- Carries a pump unit and two circuit boards inside a sealed housing. It is slid in through a 240 mm mouth.
- Datum: housing axis, with x and y across it.
- Stands on four 14 mm rods with M8 threads, at 103 mm radius and 45 degrees to x and y.
- Pump bracket and oil tank are clamped by two M8 screws at (32, ±32). With oil they weigh about 7 kg.
- Boards: 110 x 50 mm, centred at (0, ±69), on M3 standoffs spaced 102 x 42 mm.
- Two hoses with their ends fitted cross the deck at y = −48, at x = 68 and x = 93.
- About a dozen 3 mm leads pass from one side to the other next to the boards.
- Dry, in still air. Six a year.

A flat plate does the whole job. I laser cut it from 6 mm 5052 aluminium and then drill and tap the small holes. Six millimetres gives the M3 standoffs a full thread without nuts behind.

The disc is 226 mm across, so it clears the mouth by 7 mm all round. Two flats at y = ±96 leave 24 mm between deck and mouth beside the boards, and the leads go round there instead of through grommets. The outer standoff holes still have 4.5 mm of metal to the flat.

The hoses come with their ends on, and these would not pass a hose-sized hole. An open notch, 22 mm wide, runs in from the edge to x = 59, so both are laid in sideways. It keeps 9 mm of metal to the nearest rod hole. The pump unit's two 9 mm holes sit near the middle, between the four rods.

The part in OpenSCAD (millimetres):

```openscad
// Pump deck.

$fn = 96;

ROD_SCREW_D = 9;    // M8 clearance
STANDOFF_TAP_D = 3; // M3

CHASSIS_R = 103;
DECK_D = 226;
DECK_T = 6;
DECK_FLAT = 96;
BOARD_Y = 69;
BOARD_SPOTS = [for (x = [-51, 51], y = [-21, 21]) [x, y]];
BRACKET_X = 32;
BRACKET_SPOTS = [[0, -32], [0, 32]];
BRACKET_SCREW_D = 9; // M8 clearance
HOSE_Y = -48;
NOTCH_X = 70;
HOSE_NOTCH_W = 22;

module deck_outline() {
    intersection() {
        circle(d = DECK_D, $fn = 360);
        square([DECK_D, 2 * DECK_FLAT], center = true);
    }
}

module rod_screws() {
    for (a = [45 : 90 : 315])
        rotate(a) translate([CHASSIS_R, 0]) circle(d = ROD_SCREW_D);
}

module board_standoffs() {
    for (a = [0, 180], p = BOARD_SPOTS)
        rotate(a) translate([p[0], BOARD_Y + p[1]]) circle(d = STANDOFF_TAP_D);
}

module reservoir_screws() {
    for (p = BRACKET_SPOTS)
        translate([BRACKET_X + p[0], p[1]]) circle(d = BRACKET_SCREW_D);
}

// Slot that runs out through the edge of the deck
module hose_notch() {
    hull()
        for (x = [NOTCH_X, DECK_D - NOTCH_X])
            translate([x, HOSE_Y]) circle(d = HOSE_NOTCH_W);
}

translate([0, 0, -DECK_T])
    linear_extrude(DECK_T)
        difference() {
            deck_outline();
            rod_screws();
            board_standoffs();
            reservoir_screws();
            hose_notch();
        }
```
